- Lower shell of an exercise bike's battery display. Sizes in mm, x from the rear edge, y from the centre line, z up from the underside.
- Upper shell: same outline, 166 x 130 with 14 corner radii, meeting it at z = 11.
- Circuit board: 136 x 112, centred at x = 80, underside at z = 11. Four 2.9 tapping screws at x = 19 and 141, y = ±50, pass up through it into the upper shell.
- Bracket: a flat steel strip 44 wide under the centre line, with two 4.2 tapping screws at x = 45 and 95.
- Coin cell holder under the board at (80, -42). The owner changes the cell from below, through a door with two M3 screws 46 apart.
- A 2.5 sensor lead enters at (11, 33) through a grommet for an 8 hole in a 3 panel.
- Indoors, some sweat; a hand may lean on the display with 150 N.
- 4,000 a year.

This shell has to locate a board, a door, a lead and eight screws, which suits one injection moulding in ABS. The wall is 2 mm, and the sides have 3 degrees of draft so that it leaves the mould easily.

Four posts rise to 11 mm and carry the board. They are hollow from below, so the screw heads sink in and the posts stay thin. Two 9 mm bosses on the centre line take the bracket's screws and reach the same height, so they also prop the board when a hand leans on the display.

The cell's door lies in a recess 2 mm deep, flush with the underside. The floor is raised to 4 mm there, which keeps 2 mm of plastic behind the door. A 34 x 26 mm opening gives access to the cell. Beside it, two bosses hold brass M3 inserts, because threads in plastic would wear with each change.

Round the lead's hole, the floor is thickened to the grommet's 3 mm.

The part in FreeCAD (millimetres):

```python
"""Console base."""

import math

import FreeCAD as App
import Part
from FreeCAD import Vector

SKIN, DRAFT = 3, 1.5
CONSOLE_L, CONSOLE_W, CONSOLE_SPLIT, CONSOLE_WALL = 166, 130, 11, 2
LEAD_HOLE = (11, 33)
GROMMET_D = 8
BOARD_SCREWS = [(x, y) for x in (19, 141) for y in (-50, 50)]
DOOR, DOOR_L, DOOR_W, CELL_WELL = (80, -42), 58, 31, (34, 26)
DOOR_SCREWS = [(DOOR[0] + x, DOOR[1]) for x in (-23, 23)]
MOUNT_SCREWS = (45, 95)


def drafted(w, h, r, center, z0, z1, draft=DRAFT):
    """A boss from z0 to z1 that narrows on its way."""
    height = z1 - z0
    inset = height * math.tan(math.radians(draft))
    x, y = w / 2, h / 2
    cx, cy = x - r, y - r  # corner axes

    along_y = Part.Face(Part.makePolygon([
        Vector(-x, cy, 0),
        Vector(x, cy, 0),
        Vector(x - inset, cy, height),
        Vector(-x + inset, cy, height),
        Vector(-x, cy, 0),
    ])).extrude(Vector(0, -2 * cy, 0))
    along_x = Part.Face(Part.makePolygon([
        Vector(-cx, -y, 0),
        Vector(-cx, y, 0),
        Vector(-cx, y - inset, height),
        Vector(-cx, -y + inset, height),
        Vector(-cx, -y, 0),
    ])).extrude(Vector(2 * cx, 0, 0))

    corners = []
    for i, (px, py) in enumerate([(cx, cy), (-cx, cy), (-cx, -cy), (cx, -cy)]):
        corner = Part.makeCone(r, r - inset, height, Vector(0, 0, 0), Vector(0, 0, 1), 90)
        corner.rotate(Vector(0, 0, 0), Vector(0, 0, 1), 90 * i)
        corner.translate(Vector(px, py, 0))
        corners.append(corner)

    boss = along_y.multiFuse([along_x] + corners).removeSplitter()
    return boss.translated(Vector(*center, z0))


def cone(points, d, z0, z1, draft=1):
    """Round bosses or core pins, d across at z0, that narrow toward z1."""
    height = z1 - z0
    end_r = d / 2 - height * math.tan(math.radians(draft))
    return [Part.makeCone(d / 2, end_r, height, Vector(x, y, z0)) for x, y in points]


def well(points, top, floor, d=11):
    """The recess over a screw's head."""
    return cone(points, d + 2 * abs(top - floor) * math.tan(math.radians(1)), top, floor)


def console_body(k):
    body = drafted(
        CONSOLE_L - 2 * k, CONSOLE_W - 2 * k, 14 - k, (CONSOLE_L / 2, 0), 0, CONSOLE_SPLIT - k, 3
    )
    # turned over, to narrow downward from the split
    body = body.rotated(Vector(0, 0, 0), Vector(1, 0, 0), 180)
    body = body.translated(Vector(0, 0, CONSOLE_SPLIT))
    rim = [e for e in body.Edges if e.BoundBox.ZMax < k + 0.1]
    return body.makeFillet(3 - k, rim)


base = console_body(0).cut(console_body(CONSOLE_WALL))

base = (
    base.fuse(cone(BOARD_SCREWS, 10, 1, CONSOLE_SPLIT))
    .cut(well(BOARD_SCREWS, -1, CONSOLE_SPLIT - 2, 6))
    .cut(cone(BOARD_SCREWS, 3.3, 8, CONSOLE_SPLIT + 1))
)

mounts = [(x, 0) for x in MOUNT_SCREWS]
base = base.fuse(cone(mounts, 9, 1, CONSOLE_SPLIT)).cut(cone(mounts, 3.4, -1, CONSOLE_SPLIT + 1, 0.5))

# for the sensor's lead
base = base.fuse(cone([LEAD_HOLE], 12, 1, SKIN)).cut(cone([LEAD_HOLE], GROMMET_D, -1, SKIN + 1))

# the cell's hatch
base = (
    base.fuse(drafted(DOOR_L + 4.5, DOOR_W + 4.5, 5, DOOR, 1, 2 * CONSOLE_WALL))
    .cut(drafted(DOOR_L + 0.5, DOOR_W + 0.5, 3.2, DOOR, 0, CONSOLE_WALL))
    .cut(drafted(*CELL_WELL, 3, DOOR, 0, 2 * CONSOLE_WALL))
)
base = base.fuse(cone(DOOR_SCREWS, 8.2, CONSOLE_WALL, 8)).cut(cone(DOOR_SCREWS, 4, CONSOLE_WALL, 8, 0.5))

result = base.removeSplitter()
Part.show(result)
```
